This part links the second and third reductions in the gearbox of a 500 kg chain hoist. Measure along it from the inner face of its first bearing, toward the second.
- Bearings: two 6002 (15 x 32 x 9), at -9 to 0 and 28 to 37 mm.
- It drives a gear of 50 teeth, module 1.5, profile shift -0.4, which lies at 1.5 to 23.5 mm. The centres are 46.5 mm apart.
- It is driven by a gear with a 13 mm hexagon bore at 40.5 to 54.5 mm, whose hub, with a round 15 mm bore from 37 to 40.5 mm, rests against the second bearing. That gear has to be held lengthwise.
- Torque: up to 44 N m, when the overload clutch slips. Speed: 74 rpm.
- From 63.5 mm on, another gear reaches to 1.7 mm from this part's axis.
- It runs in grease.
- 5,000 are needed each year.

The centre distance leaves 12 teeth for the pinion: 2 x 46.5 / 1.5 = 62, less 50. So few would be undercut, and a profile shift of 0.4 prevents it.

A pinion this small has no room for a separate bore, so I cut it on the shaft. Its teeth fill the 28 mm between the bearings, and their ends are the bearings' shoulders. The root circle is 15.45 mm, just above the 15 mm journals, so the hob can run out over them.

At 44 N m the teeth carry 44 / 0.009 = 4.9 kN. That needs hard flanks on a tough core, hence case-hardened 16MnCr5. The shaft is slim throughout, so it is turned from bar, then hobbed, hardened and ground between centres.

The driven end is a hexagon, 12.88 mm across its flats. Counting only the circle inside them, torsion is 44,000 / 420 = 105 N/mm². A circlip behind it holds the gear, and the shaft stops at 57 mm, clear of the gear at 63.5 mm.

CAD program (build123d, mm):

```python
"""Second shaft, along z. The inner face of its first bearing is at z = 29.5, and the second bearing lies toward +z."""

import math
from functools import cache
from build123d import *

BEARINGS = {"6005": (25, 47, 12), "6003": (17, 35, 10), "6201": (12, 32, 10), "6002": (15, 32, 9), "6000": (10, 26, 8), "609": (9, 24, 7), "608": (8, 22, 7), "626": (6, 19, 6)}
GRIP = 0.01
JOURNAL_PLAY = 0.01
HOUSED = ("608", "626", "6201")  # these are pressed into their seats and slide on their journals; the others are pressed onto their shafts and slide into their seats
RELIEF, RELIEF_W = 0.4, 1.3  # for the grinding wheel, beside a journal's shoulder
CENTRE = 4
SLIP_FIT = 0.03
CIRCLIPS = {10: (9.6, 1, 3.3, 1.8, 2.8), 12: (11.5, 1, 3.3, 1.8, 3.3), 20: (19, 1.2, 4, 2.6, 3.6)}  # DIN 471: groove, thickness, lug, back, gap
STAGE_3 = (1.5, 12, 50)
SHIFT, BACKLASH = 0.4, 0.08  # in modules
SECOND_HEX = 13
HEX_PLAY = 0.12
SECOND_CORNERS = 14.6
CASE_X = 29.5
MID_X = 57.5
SECOND_X = 70
SECOND_END = 84
CUT = Mode.SUBTRACT


def slope(degrees):
    return math.tan(math.radians(degrees))


def polar(radius, degrees):
    return radius * math.cos(math.radians(degrees)), radius * math.sin(math.radians(degrees))


def turned(*points, mode=Mode.ADD):
    """Revolves an outline of (diameter, z) about z."""
    with BuildSketch(Plane.XZ) as outline:
        Polygon(*[(d / 2, z) for d, z in points], align=None)
    revolve(outline.sketch, axis=Axis.Z, mode=mode)


def steps(start, *rounds, edge=0.4, inside=False):
    """The outline (diameter, z) of a shaft or a bore, from rounds of (diameter, end) or (diameter, end, chamfer).
    Edges that stand out are chamfered, but not those of a narrow groove."""
    out, way, points = -1 if inside else 1, math.copysign(1, rounds[-1][1] - start), []
    ends = [start, *[step[1] for step in rounds]]
    grooves = [k for k in range(1, len(rounds) - 1) if abs(ends[k + 1] - ends[k]) < 2.2 and rounds[k][0] < min(rounds[k - 1][0], rounds[k + 1][0])]
    for k, (d, end, *own) in enumerate(rounds):
        size = own[0] if own else edge
        for z, other, toward in ((ends[k], k - 1, 1), (end, k + 1, -1)):
            rise = (d - rounds[other][0]) * out if 0 <= other < len(rounds) else d
            if not size or rise <= 0 or other in grooves and rise < 3:
                points.append((d, z))
            else:
                points += [(d - 2 * size * out if rise > 2 * size else rounds[other][0], z), (d, z + size * way * toward)][::toward]
    return list(dict.fromkeys(points))


def shaft(outline, centres=(0, 0)):
    """Revolves a solid shaft, with centre holes of those diameters in its ends."""
    (_, start), (_, end) = outline[0], outline[-1]
    first, last = [math.copysign(d / 2 / slope(30), end - start) for d in centres]
    turned(*dict.fromkeys([(0, start + first), (centres[0], start), *outline, (centres[1], end), (0, end - last)]))


def journal(name):
    bore = BEARINGS[name][0]
    return bore + (-JOURNAL_PLAY if name in HOUSED else GRIP)


def journal_to(name, shoulder, way=1):
    """The rounds of a journal that ends at a shoulder."""
    return (journal(name), shoulder - way * RELIEF_W), (BEARINGS[name][0] - RELIEF, shoulder)


def journal_from(name, shoulder, way=1):
    return (BEARINGS[name][0] - RELIEF, shoulder + way * RELIEF_W), (journal(name), shoulder + way * BEARINGS[name][2])


def circlip_groove(size, start, way=1):
    groove, thick, *_ = CIRCLIPS[size]
    return groove, start + way * (thick + 0.1)


def hexagon(flats, z0, z1, mode=Mode.ADD, within=0, corner=0):
    """A hexagon along z; with within, the flats that are milled on a round of that diameter."""
    with BuildSketch(Plane.XY.offset(min(z0, z1))) as section:
        if within:
            Circle(within / 2 + 0.5)
        RegularPolygon(flats / 2, 6, major_radius=False, mode=CUT if within else Mode.ADD)
        if corner:
            fillet(section.vertices(), corner)
    extrude(section.sketch, amount=abs(z1 - z0), mode=CUT if within else mode)


def pinion(stage):
    """Module, teeth and shift."""
    return stage[0], stage[1], SHIFT


def tip_diameter(module, teeth, shift):
    return module * (teeth + 2 + 2 * shift)


def root_diameter(module, teeth, shift):
    return module * (teeth - 2.5 + 2 * shift)


@cache
def tooth_gaps(module, teeth, shift):
    """What a hob of 20 degrees takes from the blank; one tooth stands on +x."""
    pressure, nose = math.radians(20), 0.3 * module
    pitch, tip, root = module * teeth / 2, tip_diameter(module, teeth, shift) / 2, root_diameter(module, teeth, shift) / 2
    base = pitch * math.cos(pressure)
    thick = module * (math.pi / 2 + 2 * shift * math.tan(pressure) - BACKLASH / 2)
    depth = pitch - root - nose  # of the middle of the hob's rounded corner
    side = thick / 2 + depth * math.tan(pressure) + nose / math.cos(pressure)
    flank = []
    for normal in (math.pi / 2, math.radians(50), math.radians(28)):  # the root's rounding, as that corner leaves it
        along = depth / math.tan(normal)
        u, v = -along - nose * math.cos(normal), pitch - depth - nose * math.sin(normal)
        flank.append((math.hypot(u, v), (side + along) / pitch + math.atan2(u, v)))
    form = math.hypot(base, max(pitch * math.sin(pressure) - (depth + nose * math.sin(pressure)) / math.sin(pressure), 0))
    form = max(form, flank[-1][0]) + 0.1 * module
    for radius in (form + (tip + 0.05 * module - form) * k / 4 for k in range(5)):
        at = math.acos(base / radius)
        flank.append((radius, thick / 2 / pitch + math.tan(pressure) - pressure - math.tan(at) + at))
    step = 360 / teeth
    falling = [polar(r, math.degrees(a)) for r, a in reversed(flank)]
    rising = [polar(r, step - math.degrees(a)) for r, a in flank]
    with BuildLine() as gap:
        Spline(*falling)
        ThreePointArc(falling[-1], polar(root, step / 2), rising[0])
        Spline(*rising)
        Line(rising[-1], Vector(*falling[0]).rotate(Axis.Z, step))
    return Face(Wire.make_circle(tip + module), [Wire([edge.rotate(Axis.Z, k * step) for k in range(teeth) for edge in gap.edges()])])


def toothed(module, teeth, shift, z0, z1):
    extrude(Pos(0, 0, z0) * tooth_gaps(module, teeth, shift), amount=z1 - z0, dir=(0, 0, 1), mode=CUT)


def second_shaft_outline():
    bore, _, width = BEARINGS["6002"]
    return steps(CASE_X - width, *journal_to("6002", CASE_X), (tip_diameter(*pinion(STAGE_3)), MID_X, 1), *journal_from("6002", MID_X),
                 (bore - SLIP_FIT, SECOND_X), (SECOND_CORNERS, SECOND_END), circlip_groove(12, SECOND_END), (12, SECOND_END + 2.5))


with BuildPart() as part:
    shaft(second_shaft_outline(), (CENTRE, CENTRE))
    hexagon(SECOND_HEX - HEX_PLAY, SECOND_X, SECOND_END, within=SECOND_CORNERS)
    toothed(*pinion(STAGE_3), CASE_X, MID_X)

result = part.part
```
